Inside a machine's electrical cabinet, a carrier is needed for the 400 V mains isolator and two rows of circuit breakers, 3.6 kg together; 30 cabinets are built a year. It stands 25 mm off the rear wall on four M8 screws, 590 mm apart across and 145 mm in height, in a space 800 mm wide and 300 mm high. Seen from the front, and measured leftward and upward from the lower right screw, the units' middles lie at 98 and 95 mm (180 wide), 343 and 95 mm (300 wide), and 530 and 105 mm (the isolator, 66 wide). Each is held by two M4 screws above and below its middle, 101 mm apart for the breakers and 82 mm for the isolator, which reach 6 mm past the units' lugs. The units must come off from the front.

Since the units are changed from the front, nuts behind the carrier are out. The M4 threads have to be in the sheet itself, and that sets its thickness: 4 mm gives nearly six turns, and the screws end 2 mm behind it, well clear of the wall.

A flat plate of 620 × 175 is enough. It reaches 15 mm past the M8 screws on every side, and the units sit side by side with 4 to 5 mm between them. Plate and units together weigh 7 kg, so it needs no folded edges.

I choose galvanised steel. Its cut blank needs no painting, and the bare zinc gives the screws a metal contact for the earth. The laser cuts the outline and holes, with 9 mm clearance for the M8 screws, and the six M4 threads are tapped in a jig. Corners are rounded to 4 mm for the fitter's hands.

The model, in CadQuery:

```python
"""Breaker panel.

It is drawn where it stands in the machine: its front looks along -x, leftward is +y and upward is +z.
The lower right M8 screw, from which the units are measured, lies at x = -374, y = -375, z = 215.
Of the machine's units, only the isolator, the breaker row and the lamp breakers sit on it.
"""

import cadquery as cq

CLEAR = {3: 3.4, 4: 4.5, 5: 5.5, 6: 6.6, 8: 9, 10: 11, 12: 13.5, 16: 17.5}

END_T = 25
LEFT_X = -320  # inner face of the left end plate
PANEL_T, PANEL_STAND, PANEL_Y, BREAKER_PANEL_Z = 4, 25, (-390, 230), (200, 375)
PANEL_X = LEFT_X - END_T - PANEL_STAND - PANEL_T

LUG_REACH = 8
UNITS = {  # size and middle (y, z) on the panel
    "Isolator": ((66, 66, 70), (155, 320)),
    "Breaker row": ((300, 85, 72), (-32, 310)),
    "Lamp breakers": ((180, 85, 72), (-277, 310)),
}


def lug_screws(name):
    """The two screws of such a unit, as (y, z) on the panel."""
    size, (y, z) = UNITS[name]
    reach = size[1] / 2 + LUG_REACH
    return [(y, z - reach), (y, z + reach)]


zs = BREAKER_PANEL_Z
fixing = [(y, z) for y in (PANEL_Y[0] + 15, PANEL_Y[1] - 15) for z in (zs[0] + 15, zs[1] - 15)]
seats = [point for name in UNITS for point in lug_screws(name)]

result = (
    cq.Workplane("YZ", origin=(PANEL_X, 0, 0))
    .moveTo(sum(PANEL_Y) / 2, sum(zs) / 2)
    .rect(PANEL_Y[1] - PANEL_Y[0], zs[1] - zs[0])
    .extrude(PANEL_T)
    .edges("|X")
    .fillet(4)
    # Clearance holes for the M8 fixing screws
    .pushPoints(fixing)
    .circle(CLEAR[8] / 2)
    .cutThruAll()
    # Tapped M4 holes under bought units
    .pushPoints(seats)
    .circle(4 / 2)
    .cutThruAll()
)
```
